Rear housing of a peristaltic pump head, 500 a year, splashed with buffer. Origin on the rotor's axis at the mounting plate's face: x right, z up, y forward.

- Plate: M4 screws at (x, z) -32/-3 and 36/5, 3 mm dowels at -32/5.5 and 31/13.
- The rotor's rear bearing, 16 x 5, fills y 39 to 44. In front of it a 10 mm sleeve turns with the shaft. Behind it turn a 19 mm coupling and a 30 mm index wheel. A switch reads the wheel from below, and its set screw is reached from above at y 34. The switch stands on a 3 mm plate that is screwed to the housing's underside at z -22: M3 at (x, y) -21.5/10, -21.5/29 and 32.5/32.
- A bridge bolts on at y 43: M4 at 24/-6.5 and 41/-6.5, dowels at 21/-15.5 and 43/-15.5. It brings 50 N downward at y 150.
- A tube tensioner turns about the axis on a 13.2 mm eye, y 49 to 50.2. Opened 135°, it must stop with its flange on something 15.5 mm out, against 30 N at 72 mm.
- A guard hinges on an upright 4 mm pin at x -34, y 37, between ears 21.6 mm apart.

The bearing, the dowels and the tensioner's pivot must line up, so all of it is milled from one block of 6061 aluminium. The bearing seat and the plate's dowel holes are cut from the rear in one set-up.

Behind the bearing is an arched pocket 31.6 mm wide, 0.8 mm clear of the index wheel on each side and open below for the switch. A 7 mm hole in the top passes the key to the set screw.

In front a 12.95 mm spigot carries the tensioner's eye, and a 20 mm shoulder behind it ends 0.2 mm short of the flange. A reamed hole takes a 5 mm stop pin. The pin sees 30 x 72 / 15.5 = 139 N, so it is seated 12 mm deep.

The hinge lug on the left is 21 mm high, which leaves 0.3 mm at each ear. The bridge's 50 N makes 7,500 N mm at the plate, some 330 N shared by two M4 screws.

The part in CadQuery (millimetres):

```python
"""Pump body. Here y runs rearward and the mounting plate's face lies at y 144, so the brief's y is 144 less the y used here; x and z are the same."""

import math
import cadquery as cq

PITCH = {2.5: 0.45, 3: 0.5, 4: 0.7}  # ISO coarse threads
CLEARANCE = {2.5: 2.9, 3: 3.4, 4: 4.5}
COUNTERBORE = {3: 6, 4: 7.5}
LEAD_IN = 0.4  # chamfer at the mouth of a seat
DOWEL_SEAT, PRESS, SLIP = 6, 0.02, 0.02  # depth of a dowel; a reamed hole under and over its pin

PLATE = 8
BULKHEAD_Y = 152
BODY_FRONT, BODY_REAR, BODY_LEFT, BODY_RIGHT, BODY_BOTTOM, BODY_TOP = 101, BULKHEAD_Y - PLATE, -27, 48, -22, 18
BODY_BLEND, BODY_RECESS, RECESS_SINK = 4, (-14, 20, -1, 13.8), 0.8  # its top front edge is rounded, and its face is sunk round the spigot
SPIGOT_D = 13
SLEEVE_D = 10
MAIN_BEARING = (8, 16, 5)
REAR_BEARING_Y = 100
INDEX_SCREW_Y = 110
TENSIONER_REAR = 95
TENSIONER_OPEN = math.radians(135)
TENSIONER_HUB = 12.5  # outer radius of the tensioner's flange, round its eye
STOP_D = 5
STOP_SEAT = 12
STOP_ARM = 15.5
STOP_SIDE = TENSIONER_HUB + STOP_D / 2
GUARD_PIVOT = (-34, 107)
GUARD_LUG = 10.5
GUARD_EAR = 4
GUARD_PLAY = 0.3
GUARD_PIN_D, GUARD_PIN_LENGTH = 4, 30  # a headed pin slips in from above, and a screw from the left locks it

front = cq.Workplane("XZ", origin=(0, BODY_FRONT, 0))
rear = cq.Workplane("XZ", origin=(0, BODY_REAR, 0))

KEY_HOLE = cq.Workplane("XY", origin=(0, 0, BODY_TOP)).pushPoints([(0, INDEX_SCREW_Y)])  # over the index wheel's set screw
STOP_PIN = front.pushPoints([(
    STOP_ARM * math.cos(TENSIONER_OPEN) - STOP_SIDE * math.sin(TENSIONER_OPEN),
    STOP_ARM * math.sin(TENSIONER_OPEN) + STOP_SIDE * math.cos(TENSIONER_OPEN),
)])
BRIDGE_SEATS = cq.Workplane("XZ", origin=(0, BODY_FRONT + 25, 0)).pushPoints([(24, -6.5), (41, -6.5)])
BRIDGE_DOWELS = front.pushPoints([(21, -15.5), (43, -15.5)])
BODY_SEATS = rear.pushPoints([(-32, -3), (36, 5)])
BODY_DOWELS = rear.pushPoints([(-32, 5.5), (31, 13)])
SENSOR_PLATE_SEATS = cq.Workplane("XY", origin=(0, 0, BODY_BOTTOM)).pushPoints([(-21.5, 134), (-21.5, 115), (32.5, 112)])
GUARD_PIN = cq.Workplane("XY", origin=(0, 0, GUARD_LUG + GUARD_PLAY + GUARD_EAR + 0.2)).pushPoints([GUARD_PIVOT])
GUARD_LOCK = cq.Workplane("YZ", origin=(GUARD_PIVOT[0] - GUARD_PIN_D / 2 - 5, 0, 0)).pushPoints([(GUARD_PIVOT[1], 6)])


def bore(places, d, depth):
    """Round cutters along the workplane's normal; a negative depth runs against it."""
    return places.circle(d / 2).extrude(depth)


def tapped(places, size, depth):
    """A blind thread, drilled three pitches deeper."""
    drill = bore(places, round(size - PITCH[size], 2), depth + 3 * PITCH[size])
    return bore(places, size, depth).union(drill)


def reamed(places, d, depth):
    """A blind dowel hole; its drill goes a little deeper than the reamer."""
    drill = bore(places, round(d - 0.2, 1), depth + math.copysign(1, depth))
    return bore(places, d, depth).union(drill)


# block with the guard's lug on its left
body = (
    cq.Workplane("XY", origin=(BODY_LEFT, BODY_FRONT, BODY_BOTTOM))
    .box(BODY_RIGHT - BODY_LEFT, BODY_REAR - BODY_FRONT, BODY_TOP - BODY_BOTTOM, centered=False)
    .edges("|X and <Y and >Z")
    .fillet(BODY_BLEND)
)
lug_left = GUARD_PIVOT[0] - 6
lug = (
    cq.Workplane("XY", origin=(lug_left, BODY_FRONT, -GUARD_LUG))
    .box(BODY_LEFT - lug_left, BODY_REAR - BODY_FRONT, 2 * GUARD_LUG, centered=False)
)
body = body.union(lug)

# sunk face and spigot
sunk = BODY_FRONT + RECESS_SINK
x0, x1, z0, z1 = BODY_RECESS
recess = (
    cq.Workplane("XZ", origin=((x0 + x1) / 2, BODY_FRONT, (z0 + z1) / 2))
    .rect(x1 - x0, z1 - z0)
    .extrude(-RECESS_SINK)
    .edges("|Y")
    .fillet(1.7)
)
spigot = (
    cq.Workplane("XZ", origin=(0, sunk, 0))
    .circle(20 / 2)
    .extrude(sunk - TENSIONER_REAR - 0.2)
    .union(
        cq.Workplane("XZ", origin=(0, sunk, 0))
        .circle((SPIGOT_D - 0.05) / 2)
        .extrude(sunk - TENSIONER_REAR + 2.6)
    )
)
body = body.cut(recess).union(spigot)

# room for the coupling
floor = REAR_BEARING_Y + MAIN_BEARING[2]
room = (
    cq.Workplane("XZ", origin=(0, floor, 0))
    .moveTo(-15.8, BODY_BOTTOM - 1)
    .lineTo(15.8, BODY_BOTTOM - 1)
    .lineTo(15.8, 0.1)
    .tangentArcPoint((0.1, 15.8), relative=False)
    .lineTo(-0.1, 15.8)
    .tangentArcPoint((-15.8, 0.1), relative=False)
    .close()
    .extrude(floor - BODY_REAR)
)
body = body.cut(room)

# bearing seat and shaft passage
seat_r = (MAIN_BEARING[1] + SLIP) / 2
sleeve_r = (SLEEVE_D + 0.6) / 2
passage = (
    cq.Workplane("XY")
    .polyline([
        (0, floor),
        (seat_r + LEAD_IN, floor),
        (seat_r, floor - LEAD_IN),
        (seat_r, REAR_BEARING_Y),
        (13 / 2, REAR_BEARING_Y),
        (13 / 2, REAR_BEARING_Y - 0.8),
        (sleeve_r, REAR_BEARING_Y - 0.8),
        (sleeve_r, floor - 20),
        (0, floor - 20),
    ])
    .close()
    .revolve(360, (0, 0, 0), (0, 1, 0))
)
body = body.cut(passage)

# screw, dowel and pin holes
body = (
    body.cut(bore(KEY_HOLE, 7, -PLATE))
    .cut(bore(BRIDGE_SEATS, CLEARANCE[4], 25))
    .cut(bore(BRIDGE_SEATS, COUNTERBORE[4], -20))
    .cut(tapped(BODY_SEATS, 4, 9.5))
    .cut(tapped(SENSOR_PLATE_SEATS, 3, 6.5))
    .cut(reamed(BODY_DOWELS, 3 - PRESS, DOWEL_SEAT))
    .cut(reamed(BRIDGE_DOWELS, 3 - PRESS, -DOWEL_SEAT))
    .cut(reamed(STOP_PIN, STOP_D - PRESS, -STOP_SEAT))
    .cut(bore(GUARD_PIN, GUARD_PIN_D + SLIP, -GUARD_PIN_LENGTH))
    .cut(bore(GUARD_LOCK, 3, 7))
)

result = body
```
